This is the rear wall of a camera column's fixed tube, 194 mm wide and 593 mm high, and it holds the guide carriages of the stage that slides inside. Measured from the middle of its lower edge, seen from outside, two carriages sit on its inner face at x −22, y 453 and 568, with M3 threads 25 mm across by 20 mm up. Side channels with 44 mm legs have M4 threads at (±86, 78.6), (±62, 310.6), (±73, 567) and (±73, 583). A band of 1.5 mm sheet lies flat on the outer face from y 549 to the top and wraps both long edges, with bends of 2 mm inside radius; the screws at ±73 hold it too. The foot plate's M6 screws come up at x ±28 and ±84 and the top collar's M4 screws down at ±84, all 4.8 mm outside the inner face. Two reed switches inside, at x 0, y 411.6 and 462.6, have M4 threads 32 mm apart vertically. Each carriage pushes up to 500 N sideways and 100 N in or out. It works indoors; 100 are needed a year.

The foot plate's M6 screws set the thickness. In 9.53 mm plate they leave 1.8 mm of metal on each side of the thread; the next plate down, 7.94 mm, would leave 1 mm. At that thickness the plate also backs the carriages stiffly.

It is laser-cut from 6061-T6. Its edges are then milled, so that it stands square on the foot and the collar lies flat on top. The holes are drilled in a jig, and the plate is anodised.

The end threads are 14 mm deep for the M6 and 9 mm for the M4. The carriage screws sit in counterbores 3.5 mm deep, which sink their 3 mm heads below the surface. M3x10 screws then reach 4 mm into the carriages. Screws to the side channels and switches pass through plain 4.5 mm holes, which take up small errors between the pieces. The outer long edges are rounded to 3 mm for hands.

CAD program (build123d, mm):

```python
"""Fixed back."""

from build123d import *

UP = (0, 0, 1)
DOWN = (0, 0, -1)
RIGHT = (1, 0, 0)
BACK = (0, 1, 0)
FRONT = (0, -1, 0)
HANGING = (Align.CENTER, Align.CENTER, Align.MAX)
PITCH = {3: 0.5, 4: 0.7, 5: 0.8, 6: 1.0, 8: 1.25, 10: 0.75, 12: 1.0, 16: 1.0}
CLEARANCE = {3: 3.4, 4: 4.5, 5: 5.5, 6: 6.6, 8: 9.0}  # ISO 273, medium
CAP_HEAD = {3: (5.5, 2.5), 4: (7, 3), 5: (8.5, 4), 6: (10, 5), 8: (13, 6)}  # ISO 4762: head, key
GAUGE_16 = 1.52
PLATE_8 = 7.94
PLATE_10 = 9.53
PLATE_19 = 19.05
PLATE_25 = 25.4
DECK_TOP = 215
STAGE_STROKE = 400
FOOT_Z = DECK_TOP + PLATE_19
FOOT_TOP = FOOT_Z + PLATE_25
FIXED_INSIDE = 158.2
GUIDE_H, GUIDE_SEAT = 16, 1.5
MIDDLE_DEPTH = FIXED_INSIDE - 2 * (GUIDE_H - GUIDE_SEAT)
INNER_DEPTH = MIDDLE_DEPTH - 2 * (PLATE_8 + GUIDE_H - GUIDE_SEAT)
FIXED, MIDDLE, INNER = (194, FIXED_INSIDE + 2 * PLATE_10, 593), (163, MIDDLE_DEPTH, 628), (122, INNER_DEPTH, 669)
TUBE_R = {FIXED: 3, MIDDLE: 4, INNER: 1}
BASE_SCREW_X = (28, 84)
COLLAR_SCREW_X = 84
FIXED_TOP = FOOT_TOP + FIXED[2]
BAND_H = 44
BAND_SCREW_X = 73
BAND_SCREW_Z = (18, 34)
WAIST_SCREW, LOW_SCREW = (62, 570), (86, 338)
GUIDE_X = 22
GUIDE_L = 560
MIDDLE_GUIDE_DROP = 3
CARRIAGE_L = 43
CARRIAGE_HOLES = (25, 20)
CARRIAGE_SPAN = 115
CARRIAGE_SCREW_SINK = 3.5
SWITCH_PITCH = 32
LOW_SWITCH_Z, HOME_SWITCH_Z = 322, 373
SLOW_RUN = HOME_SWITCH_Z - LOW_SWITCH_Z  # so far before each limit a second reed slows the sliding stage to 20 mm/s
FIXED_CLIP = (86, 779)
INNER_CLIP = (-34, 968)


def at(x=0, y=0, z=0, way=UP):
    return Plane((x, y, z), x_dir=BACK if way[0] else RIGHT, z_dir=way).location


def pair(half, middle=0):
    return (middle - half, middle + half)


def both(values):
    return [side * v for side in (-1, 1) for v in values]


def grid(xs, ys, zs, way=UP):
    xs, ys, zs = (v if isinstance(v, (tuple, list)) else [v] for v in (xs, ys, zs))
    return [at(x, y, z, way) for x in xs for y in ys for z in zs]


def within(frames, places):
    return [frame * place for frame in (frames if isinstance(frames, list) else [frames]) for place in places]


def sunk(places, depth):
    return [place * Pos(0, 0, -depth) for place in places]


def local(frame, places):
    """These places, as the piece that stands at frame has them."""
    return within(frame.inverse(), places)


def twice(places):
    """These places, and the same half a turn about Z."""
    return places + within(Rot(0, 0, 180), places)


def block(xs, ys, zs, mode=Mode.ADD):
    with Locations((xs[0], ys[0], zs[0])):
        Box(xs[1] - xs[0], ys[1] - ys[0], zs[1] - zs[0], align=Align.MIN, mode=mode)


def drill(places, d, depth):
    with Locations(*places):
        Cylinder(d / 2, depth, align=HANGING, mode=Mode.SUBTRACT)


def clear(places, size, depth):
    drill(places, CLEARANCE[size], depth)


def tap_drill(size):
    return round(size - PITCH[size] + 0.01, 1)


def tap_through(places, size, depth):
    drill(places, size, depth)


def tap(places, size, depth):
    """A blind thread, drilled three pitches deeper."""
    drill(places, size, depth)
    drill(places, tap_drill(size), depth + 3 * PITCH[size])


def counterbore(places, size, depth, sunk_by):
    clear(places, size, depth)
    drill(places, CAP_HEAD[size][0] + 1, sunk_by)


def base_holes(z):
    return grid(both(BASE_SCREW_X), (PLATE_10 - FIXED[1]) / 2, z, DOWN)


def collar_holes(z):
    return grid(pair(COLLAR_SCREW_X), (PLATE_10 - FIXED[1]) / 2, z)


def carriage_holes(z=GUIDE_H):
    return grid(pair(CARRIAGE_HOLES[0] / 2), pair(CARRIAGE_HOLES[1] / 2), z)


def carriages(guides):
    """Two at the top of each rail."""
    return within(guides, grid(0, pair(CARRIAGE_SPAN / 2, GUIDE_L - (CARRIAGE_SPAN + CARRIAGE_L + 1) / 2), 0))


def carriage_screws(guides, over):
    return within(carriages(guides), carriage_holes(GUIDE_H + over))


def switch_holes():
    return grid(0, pair(SWITCH_PITCH / 2), 0, DOWN)


FIXED_FACES = twice([at(0, -FIXED_INSIDE / 2, FOOT_TOP, FRONT)])
MIDDLE_GUIDES = twice([at(-GUIDE_X, GUIDE_SEAT - MIDDLE[1] / 2, FIXED_TOP - MIDDLE_GUIDE_DROP - GUIDE_L, FRONT)])
HIGH_SWITCH_Z = (LOW_SWITCH_Z + STAGE_STROKE - SLOW_RUN, LOW_SWITCH_Z + STAGE_STROKE)
SWITCHES = grid(0, -FIXED_INSIDE / 2, (LOW_SWITCH_Z, HOME_SWITCH_Z), BACK) + grid(0, FIXED_INSIDE / 2, HIGH_SWITCH_Z, FRONT)
BANDS = twice([at(z=FIXED_TOP - BAND_H)])
BAND_HOLES = grid(pair(BAND_SCREW_X), -FIXED[1] / 2 - GAUGE_16, BAND_SCREW_Z, FRONT)
WAIST_SCREWS, LOW_SCREWS = (grid(pair(x), -FIXED[1] / 2, z, FRONT) for x, z in (WAIST_SCREW, LOW_SCREW))
FIXED_SCREWS = LOW_SCREWS + WAIST_SCREWS + within(BANDS[0], sunk(BAND_HOLES, GAUGE_16))
CLIPS = [at(FIXED_CLIP[0], -FIXED[1] / 2, FIXED_CLIP[1], FRONT), at(INNER_CLIP[0], INNER[1] / 2, INNER_CLIP[1], BACK)]


def face_plate(piece, tube, thickness):
    """A tube's front or back. It lies along Y with its outer face on top, and that face's long edges are rounded."""
    block(pair(tube[0] / 2), (0, tube[2]), (0, thickness))
    fillet(piece.edges().filter_by(Axis.Y).group_by(Axis.Z)[-1], TUBE_R[tube])


frame = FIXED_FACES[1]
switches = SWITCHES[2:]
plaque = ()

front = FIXED_FACES[0]
with BuildPart() as piece:
    face_plate(piece, FIXED, PLATE_10)
    tap(local(front, base_holes(FOOT_TOP)), 6, 14)
    tap(local(front, collar_holes(FIXED_TOP)), 4, 9)
    clear(local(front, FIXED_SCREWS), 4, PLATE_10)
    counterbore(local(front, carriage_screws(MIDDLE_GUIDES[0], PLATE_10)), 3, PLATE_10, CARRIAGE_SCREW_SINK)
    clear(local(frame, sunk(within(switches, switch_holes()), -PLATE_10)), 4, PLATE_10)
    if plaque:
        tap_through(local(front, plaque), 3, PLATE_10)
        clear(local(front, CLIPS[:1]), 4, PLATE_10)

result = piece.part
```
